A spraying drone needs a floor under its nose that ties two front arms to the frame and carries equipment; 120 are needed a year. Coordinates are (x, y) in mm from the frame's centre, nose toward −y. Beams take M5 screws at (±148, −107), (±148, −153) and (±112, −153), and 5 mm pins at (±148, −121) and (±148, −139). Arm fittings run outward and forward at 45° to joints at (±200, −260); their M5 screws lie 31 and 61 mm inboard of the joint and their 5 mm pins 46 mm, all 14.5 mm off the arm's line. At full thrust each arm pulls the floor outward with 3.6 kN through its two pins. A tank 242 mm wide hangs behind y = −136. A circuit board stands on six posts at x = 0 and ±76, y = −282 and −338. A battery 44 mm long, centred at y = −192, hangs below on two 25 mm straps. M4 bolts hold the canopy's bracket at (±40, −357) and the spray pump's plate at (−92, −236) and (28, −236). M3 screws hold a camera at (±16, −334) and a radar at (58, −270) and (58, −306), both flat against the underside. Cables pass up on both sides. Spray and washing water reach it.

The arm pins decide the sheet. Each carries 1.8 kN, and in 2 mm sheet a 5 mm pin bears at 1,800 / (5 × 2) = 180 MPa. Sheet of 5052-H32 yields near 195 MPa, so I use 7075-T6, anodised against the spray.

The floor stays flat, so it can be laser-cut without a tool, and its pin holes can be finished in a jig. Two wings follow the arm fittings outward to about 402 mm overall. Between them the rear edge stops at y = −140, 4 mm ahead of the tank, while two tongues run back along the beams to y = −94 to reach their screws.

The board's posts are 8 mm threaded spacers, each held from below by a countersunk M3 × 5 screw. Pressed-in posts would not hold here: common steel ones need sheet of at most about 80 HRB, and 7075-T6 has about 87. The six 3.4 mm holes are countersunk to 6.8 mm after cutting, which sinks the heads so that camera and radar lie flat over them. Each screw reaches about 3 mm into its spacer, so I ask the board's designer for screws 6 mm long at most: through the 2 mm board they take another 4 mm, while 8 mm screws would take 6 and meet the lower ones. Four 30 × 4 mm slots pass the battery straps close to the battery's faces. Two 28 mm holes at (±122, −305) take rubber grommets, so the cables never touch a cut edge, and pairs of small slots take cable ties.

CAD program (CadQuery, mm):

```python
"""Nose floor."""

import cadquery as cq

CLEAR = {3: 3.4, 4: 4.5, 5: 5.5}  # ISO 273 medium clearance holes
SINK_D = 6.8  # 90° countersink that takes an M3 flat head whole
BEAM_X = 148
BEAM_SCREWS = (-153, -107)
BEAM_PINS, SHEAR_PIN = (-139, -121), (3.4, 5, 8)  # spring pins (bore, outside, length) locate the frame and carry the lift into the decks
CROSS_Y = -153
CROSS_SCREW = 112
DECK_T = 2
NOSE_WINGS = [(202, -228, 4), (182, -196, 20), (182, -94, 6), (126, -94, 3), (126, -140, 12)]  # x, y, corner radius
NOSE_FLOOR = [(70, -366, 20), (120, -356, 20), (143, -332, 20), (143, -287, 6), *NOSE_WINGS]
TIE_SLOT, TIE_SPAN = (6, 2.5), 12
FLOOR_TIE = (104, -196)
BUS_TIE = (120, -232)  # relieves the generator leads' lugs
FLOOR_HOLE_AT = (122, -305)
GROMMET_HOLE = 28
FRONT_ARM = (200, -260, -45)
ROOT_SCREWS = [(x, y) for x in (-31, -61) for y in (-14.5, 14.5)]
ROOT_PINS = [(-46, y) for y in (-14.5, 14.5)]
NOSE_BRACKET_BOLT = (40, -357)
STRAP_W = 25
STRAP_SLOT = 4
BOARD_AT = (0, -296)
BOARD_SCREWS = [(x, y) for x in (-76, 0, 76) for y in (-42, 14)]
BATTERY_AT, BATTERY, BATTERY_STRAP_X = (0, -192), (216, 44, 106), 72
PUMP_PLATE_BOLTS = [(-92, -236), (28, -236)]
CAMERA_AT, CAMERA_SCREW = (0, -334), 16
RADAR_AT, RADAR_SCREW = (58, -288), 18
SIDES = (-1, 1)


def both_sides(half):
    """An outline from its right half."""
    return [*half, *((-p[0], *p[1:]) for p in reversed(half))]


def on_root(points):
    """Points of the right arm's root, in the product's frame."""
    x, y, bearing = FRONT_ARM
    root = cq.Location((x, y, 0), (0, 0, 1), bearing)
    return [(root * cq.Location((px, py, 0))).toTuple()[0][:2] for px, py in points]


DECK_SCREWS = both_sides([(BEAM_X, y) for y in BEAM_SCREWS] + [(CROSS_SCREW, CROSS_Y)] + on_root(ROOT_SCREWS))
NOSE_PINS = both_sides([(BEAM_X, y) for y in BEAM_PINS] + on_root(ROOT_PINS))
BOARD_POSTS = [(x, BOARD_AT[1] + y) for x, y in BOARD_SCREWS]
SENSOR_SCREWS = [(s * CAMERA_SCREW, CAMERA_AT[1]) for s in SIDES] + [(RADAR_AT[0], RADAR_AT[1] + s * RADAR_SCREW) for s in SIDES]
FLOOR_BOLTS = both_sides([NOSE_BRACKET_BOLT]) + PUMP_PLATE_BOLTS

holes = {CLEAR[5]: DECK_SCREWS, SHEAR_PIN[1]: NOSE_PINS, CLEAR[4]: FLOOR_BOLTS, CLEAR[3]: SENSOR_SCREWS, GROMMET_HOLE: both_sides([FLOOR_HOLE_AT])}
slots = [(s * BATTERY_STRAP_X, BATTERY_AT[1] + e * (BATTERY[1] + STRAP_SLOT) / 2) for s in SIDES for e in SIDES]
floor_ties = [(x, y + s * TIE_SPAN / 2) for x, y in both_sides([FLOOR_TIE]) for s in SIDES]
bus_tie = [(BUS_TIE[0] + s * TIE_SPAN / 2, BUS_TIE[1]) for s in SIDES]

corners = both_sides(NOSE_FLOOR)
floor = cq.Workplane("XY").polyline([(x, y) for x, y, _ in corners]).close().extrude(DECK_T)
for x, y, radius in corners:
    floor = floor.edges(cq.selectors.NearestToPointSelector((x, y, DECK_T / 2))).fillet(radius)

for d, places in holes.items():
    floor = floor.pushPoints(places).circle(d / 2).cutBlind(DECK_T)

floor = (
    floor.pushPoints(floor_ties).slot2D(*TIE_SLOT).cutBlind(DECK_T)
    .pushPoints(bus_tie).slot2D(*TIE_SLOT, angle=90).cutBlind(DECK_T)
    .pushPoints(slots).slot2D(STRAP_W + 5, STRAP_SLOT).cutBlind(DECK_T)
)

# from below: camera and radar lie over the heads
result = (
    floor.copyWorkplane(cq.Workplane("YX"))
    .pushPoints([(y, x) for x, y in BOARD_POSTS])
    .cskHole(CLEAR[3], SINK_D, 90)
)
```
